- A plug for the middle of a wheel's output carrier. It keeps water out and grease in, and stops a small bearing from moving outwards.
- Datum z = 0: the carrier's outer end. Depth is positive inwards.
- Bore: 16.8 mm at the end, tapering to 16 mm at 1 mm deep as a lead-in; 16 mm on to 8 mm deep, narrowing to 15 mm by 9 mm.
- Bearing: 15 mm outside, its outer ring 9.3 mm inside, face at depth 9.5 mm. Only the outer ring may be touched.
- The sun shaft's end and its circlip turn in front of the bearing, up to depth 7.5 mm and within 10 mm diameter, faster than the carrier.
- The wheel's hub covers the carrier's end with 0.15 mm to spare.
- It must come out again for service. IP67.

The wheel's hub already stops this plug from leaving, so it needs no thread or clip of its own. It is a slip fit, 15.94 mm in the 16 mm bore, turned from 6061 and anodised.

An O-ring groove 2.1 mm wide runs round it. Its floor is 13.7 mm across, which leaves 1.15 mm for a 1.5 mm cord, a squeeze of 23%.

The inner end narrows to 14.6 mm and reaches to 0.05 mm from the bearing. A 12 mm pocket in that end keeps the contact on the outer ring alone. Its floor is at depth 7 mm, 0.5 mm clear of the turning shaft.

Nothing on a flush plug can be gripped, so the outer face has a blind M3 thread, 3.5 mm deep. A screw draws the cap out against the O-ring's friction. About 2 mm of metal stays between the hole and the pocket.

CAD program (CadQuery, mm):

```python
"""Carrier cap. z points inwards; the carrier's outer end is at z = -18.5, so the brief's depth is z + 18.5."""

import math
import cadquery as cq

PITCH = {2.5: 0.45, 3: 0.5, 4: 0.7}
DRILL_POINT = 140
CAP_THREAD = 3.5
FRONT_BEARING = (6, 15, 5)
FRONT_Z = -9
PILOT_Z = -18.5
CAP_D = 16


def section(points):
    """A half section revolved about z."""
    return cq.Workplane("XZ").polyline(points).close().revolve(360, (0, 0), (0, 1))


def drill_depth(size, thread):
    return thread + 1.6 * PITCH[size]


def tapped(size, thread, z):
    """The cutter of a blind tapped hole from z inwards, with the drill's point."""
    drill_r, depth = (size - PITCH[size]) / 2, drill_depth(size, thread)
    point = drill_r / math.tan(math.radians(DRILL_POINT / 2))
    return section([(0, z), (size / 2, z), (size / 2, z + thread), (drill_r, z + thread),
                    (drill_r, z + depth), (0, z + depth + point)])


CAP_R, CAP_GROOVE, CAP_POCKET = (CAP_D - 0.06) / 2, (6.85, PILOT_Z + 2.4, PILOT_Z + 4.5), (6, FRONT_Z - 2.5)
CAP_CHAMFER = 0.3
CAP_OUTSIDE = [(CAP_R - CAP_CHAMFER, PILOT_Z), (CAP_R, PILOT_Z + CAP_CHAMFER),
               (CAP_R, CAP_GROOVE[1]), (CAP_GROOVE[0], CAP_GROOVE[1]), (CAP_GROOVE[0], CAP_GROOVE[2]), (CAP_R, CAP_GROOVE[2]),
               (CAP_R, FRONT_Z - 3), (FRONT_BEARING[1] / 2 - 0.2, FRONT_Z - 1.5), (FRONT_BEARING[1] / 2 - 0.2, FRONT_Z - 0.05)]
CAP_INSIDE = [(CAP_POCKET[0], FRONT_Z - 0.05), CAP_POCKET, (0, CAP_POCKET[1]), (0, PILOT_Z)]

# Seals the carrier's bore and backs the front bearing; an M3 screw draws it out
cap = section(CAP_OUTSIDE + CAP_INSIDE).cut(tapped(3, CAP_THREAD, PILOT_Z))

result = cap
```
